- Six of these hold two horizontal plates apart in the base of a delivery robot; 150 a year.
- The plates' facing sides are 166 mm apart. The lower plate is 8 mm thick, the upper 5 mm, each with a 6.6 mm hole on the spacer's axis.
- Two of the six also hold a rear cover. Its M5 screw arrives level, square to the axis, 91 mm above the lower plate, and reaches 14 mm into the spacer.
- The tower on the upper plate weighs up to 500 N; on a bad floor one spacer may carry all of it.
- The fitter has hand tools and little room to grip the piece while tightening it.

A spacer pressed between two plates is a length of bar, so I take drawn 6061 bar, face it to 166 mm and tap both ends M6, 16 mm deep.

Strength doesn't set the diameter. Where the cross hole passes, 16 mm bar keeps about 120 mm², and 500 N makes 4 MPa. What sets it is thread: 16 mm leaves 5 mm of wall round the M6 and takes the full 14 mm of the cover's screw.

The cross hole is tapped M5 right through, 91 mm from the foot. All six have it, so there is one piece to stock. In the four that hold no cover it still earns its place: a bar through it stops the spacer turning while the end screws are tightened. It is drilled in a jig, as its height has to match the cover. Unmarked, the two ends look alike, yet the hole is 91 mm from one and 75 mm from the other: upside down, it sits 16 mm too low for the cover's screw. So the foot is marked before the piece leaves the jig, with a centre-punch dot on the side, 2 mm wide, 1 mm deep and 10 mm from the end. The end with the dot goes on the lower plate. Both ends are chamfered 0.5 mm.

CAD program (FreeCAD, mm):

```python
"""Spacer. The cross thread takes a bar while the spacer is screwed down, and in the two at the rear the cover's screws."""

import FreeCAD as App
import Part
from FreeCAD import Vector

UP = Vector(0, 0, 1)
DOWN = Vector(0, 0, -1)
BACK = Vector(0, 1, 0)
FLOOR_Z = 66
FLOOR_T = 8
FLOOR_TOP = FLOOR_Z + FLOOR_T
COVER_Z = 240
SPACER_D = 16
THREAD_DEPTH = 16
STRIP_SCREW_Z = 165
DOT_D, DOT_Z = 2, 10  # centre-punch dot that marks the foot, and its height


def tapped(d, start, way, depth):
    """A blind tapped hole: the thread, three pitches of core hole beyond it, and the drill's point."""
    core, pitch = {4: (3.3, 0.7), 5: (4.2, 0.8), 6: (5, 1)}[d]
    drilled = depth + 3 * pitch
    thread = Part.makeCylinder(d / 2, depth, start, way)
    hole = Part.makeCylinder(core / 2, drilled, start, way)
    point = Part.makeCone(core / 2, 0, 0.3 * core, start + way * drilled, way)
    return thread.multiFuse([hole, point]).removeSplitter()


length = COVER_Z - FLOOR_TOP
spacer = Part.makeCylinder(SPACER_D / 2, length)
spacer = spacer.makeChamfer(0.5, [e for e in spacer.Edges if isinstance(e.Curve, Part.Circle)])
for z, way in ((0, UP), (length, DOWN)):
    spacer = spacer.cut(tapped(6, Vector(0, 0, z), way, THREAD_DEPTH))

spacer = spacer.cut(Part.makeCylinder(5 / 2, 2 * SPACER_D, Vector(0, -SPACER_D, STRIP_SCREW_Z - FLOOR_TOP), BACK))
spacer = spacer.cut(Part.makeCone(DOT_D, 0, DOT_D, Vector(0, -(SPACER_D + DOT_D) / 2, DOT_Z), BACK))

result = spacer
Part.show(result)
```
